At four places the side cage of a submersible joins its top frame, and one piece has to tie three members together there. Measured inboard from the axis of the cage's upper rail, a 28 mm tube, the top of a 32 mm rib tube is centred at 120 mm and cut level 25 mm below the rail's axis. The top frame ends in an upright plate, 12 mm thick, whose face stands 5 mm to one side of the rib's axis and whose lower edge is level with the rib's end; it has M10 threads at rail height, 70 and 115 mm inboard, for screws 20 mm long. The cage comes off for service. A man of 100 kg may stand on the rail, and a quay may push it inboard with 3 kN. Sea air and seawater; twenty a year.

A flat plate can reach all three members. It is 10 mm thick 316, laser-cut, and stands centred on the rib, so its face meets the top frame's plate exactly. Of the 20 mm screws, 10 mm then remain for the threads.

The lower edge is straight and sits on the rib's level end, with room beside the tube for a weld. The tube's end also reaches 11 mm under the top frame's plate, and level all round it would touch that plate's edge, with no gap for a weld bead or an error in height. The rib's designer is therefore asked to have that side of the end ground 2 mm lower, as far as the joint face; the screws have 0.5 mm of play each way in their holes, so at least 1.5 mm stays open. The plate is welded to the rib under its lower edge, on both sides of the tube, and on its far face, and the joint face is kept free of weld. Nor does a 10 mm plate close the tube's 26 mm bore, so without an outlet the rib would fill with the sea and couldn't empty. Its designer is also asked for a 5.5 mm drain hole just above its foot; air comes in at the top, where 8 mm of the bore lies open beside the plate. The model below shows only the plate: the ground end and the drain hole belong on the rib's own drawing. The outer end is cut to the rail's curve and narrows to about 26 mm, just inside the tube's 28 mm, so the weld runs onto the tube's side.

Two 11 mm holes take the screws. The man's 1 kN, 70 mm out from the nearer one, bends the plate there with 70 N m; the 47 mm depth less the hole leaves 3,630 mm³, so the stress is 19 MPa. The quay's 3 kN over the same section adds about 8 MPa. It passes to the top frame through the plate's face, 5 mm off the plate's middle, and those 15 N m on 600 mm³ add up to 25 MPa more. Together that is about 53 MPa, and 316 yields at about 205. The thickness is set by the joint, then, and the load is easily carried.

The part in CadQuery (millimetres):

```python
"""Rib head. X runs outboard from the craft's middle and Y up from the underside of its runners, so the upper rail's axis is at (780, 1320); z = 0 is the middle of the plate, on the rib's axis."""

import cadquery as cq

CLEAR = {3: 3.4, 4: 4.5, 5: 5.5, 6: 6.6, 8: 9, 10: 11, 12: 13.5, 16: 17.5}
RAIL_D = 28
RAIL_Y = 780
RAIL_Z = (833, 1320)
RIB_HEAD = (660, 1295)
HEAD_T, HEAD_SCREWS = 10, (665, 710)


z = RAIL_Z[1]
part = (
    cq.Workplane("XY")
    .polyline([(635, RIB_HEAD[1]), (730, RIB_HEAD[1]), (RAIL_Y, z - 12), (RAIL_Y, z + 12), (730, z + 22), (635, z + 22)])
    .close()
    .extrude(HEAD_T / 2, both=True)  # the face against the top frame's plate stays free of weld
)
part = part.edges("|Z").edges(cq.selectors.BoxSelector((729, RIB_HEAD[1] - 1, -HEAD_T), (731, z + 23, HEAD_T))).fillet(20)
part = part.edges("|Z").edges("<X").edges("<Y").fillet(3)
part = part.edges("|Z").edges("<X").edges(">Y").fillet(8)

part = part.faces(">Z").workplane(origin=(0, 0, 0)).pushPoints([(RAIL_Y, z)]).hole(RAIL_D)
part = part.faces(">Z").workplane(origin=(0, 0, 0)).pushPoints([(y, z) for y in HEAD_SCREWS]).hole(CLEAR[10])

result = part
```
